A gear motor must stand on a flat steel chassis and be shifted sideways to fit and tension its belt. Take the motor's front face and the chassis top as datums. The motor is 36 across and 90 long, lies behind the face with its axis 27 up, and has a 22 mm pilot and four M3 threads on a 28 circle. Its pulley starts 4.5 in front of the face, and the belt runs 11 in front, pulling sideways with about 100 N. Two chassis slots for M4 lie 18 behind the face, 22 apart, with 8 mm of travel along the belt's pull; they can be reached only from below. The maker needs 900 a year, for dry indoor use.

Folded sheet gives the upright face and the foot in one piece, and at this volume it needs no tool of its own. I use 2.5 mm steel: the belt pulls along the face, so the upright is loaded edge-on, where it is 38 wide. With its screw heads it also stays inside the 4.5 mm before the pulley.

The foot runs 30 mm back under the motor. No key gets in there from above, so two M4 clinch nuts are pressed into the foot and the screws come up through the chassis slots. The motor clears these nuts.

The pilot hole is 22.4, which allows for the laser's scatter, and the M3 holes are 3.2. The upper corners are rounded with R10. After folding, the bracket is tumbled and zinc plated.

The model, in FreeCAD:

```python
"""Motor bracket."""

import math

import FreeCAD as App
import Part
from FreeCAD import Vector

CHASSIS_Z = 11
CHASSIS_T = 4
CHASSIS_TOP = CHASSIS_Z + CHASSIS_T
LASER_PLAY = 0.4
MOTOR_Z = 42
MOTOR_PILOT = 22
MOTOR_BOLTS = 28
BRACKET_T, BRACKET_W, BRACKET_FOOT, BRACKET_BOLT, MOTOR_HOLE = 2.5, 38, 30, (-18, 11), 3.2


def sin(angle):
    return math.sin(math.radians(angle))


def cos(angle):
    return math.cos(math.radians(angle))


def polar(radius, angle):
    return radius * cos(angle), radius * sin(angle)


def circle_of(diameter, count=4, start=45):
    return [polar(diameter / 2, start + k * 360 / count) for k in range(count)]


def holes(points, d, axis):
    """Cylinders along an axis, right through."""
    return [Part.makeCylinder(d / 2, 400, p - axis * 200, axis) for p in points]


def angle_section(a, b, t):
    """Bent sheet: the outer corner at the origin, legs a along x and b along z, inner radius t."""
    i, j = math.copysign(t, a), math.copysign(t, b)
    c = cos(45)

    def line(p, q):
        return Part.LineSegment(Vector(p[0], 0, p[1]), Vector(q[0], 0, q[1])).toShape()

    def arc(p, q, r):
        return Part.Arc(Vector(p[0], 0, p[1]), Vector(q[0], 0, q[1]), Vector(r[0], 0, r[1])).toShape()

    return Part.Face(Part.Wire([
        line((2 * i, 0), (a, 0)),
        line((a, 0), (a, j)),
        line((a, j), (2 * i, j)),
        arc((2 * i, j), (i * (2 - c), j * (2 - c)), (i, 2 * j)),
        line((i, 2 * j), (i, b)),
        line((i, b), (0, b)),
        line((0, b), (0, 2 * j)),
        arc((0, 2 * j), (2 * i * (1 - c), 2 * j * (1 - c)), (2 * i, 0)),
    ]))


CLINCH = {4: 5.4, 6: 8.7}  # holes for self-clinching nuts
BRACKET_HOLES = [(BRACKET_BOLT[0], s * BRACKET_BOLT[1]) for s in (-1, 1)]

height = MOTOR_Z - CHASSIS_TOP
top = height + BRACKET_W / 2

section = angle_section(-BRACKET_FOOT - BRACKET_T, top, BRACKET_T)
section.translate(Vector(BRACKET_T, -BRACKET_W / 2, 0))
bracket = section.extrude(Vector(0, BRACKET_W, 0))

corners = [
    e for e in bracket.Edges
    if e.CenterOfMass.z > top - 0.01 and abs(e.CenterOfMass.y) > BRACKET_W / 2 - 0.01
]
bracket = bracket.makeFillet(10, corners)

X, Z = Vector(1, 0, 0), Vector(0, 0, 1)
cutters = holes([Vector(0, 0, height)], MOTOR_PILOT + LASER_PLAY, X)
cutters += holes([Vector(0, y, z + height) for y, z in circle_of(MOTOR_BOLTS)], MOTOR_HOLE, X)
cutters += holes([Vector(x, y, 0) for x, y in BRACKET_HOLES], CLINCH[4], Z)
for cutter in cutters:
    bracket = bracket.cut(cutter)

result = bracket
Part.show(result)
```
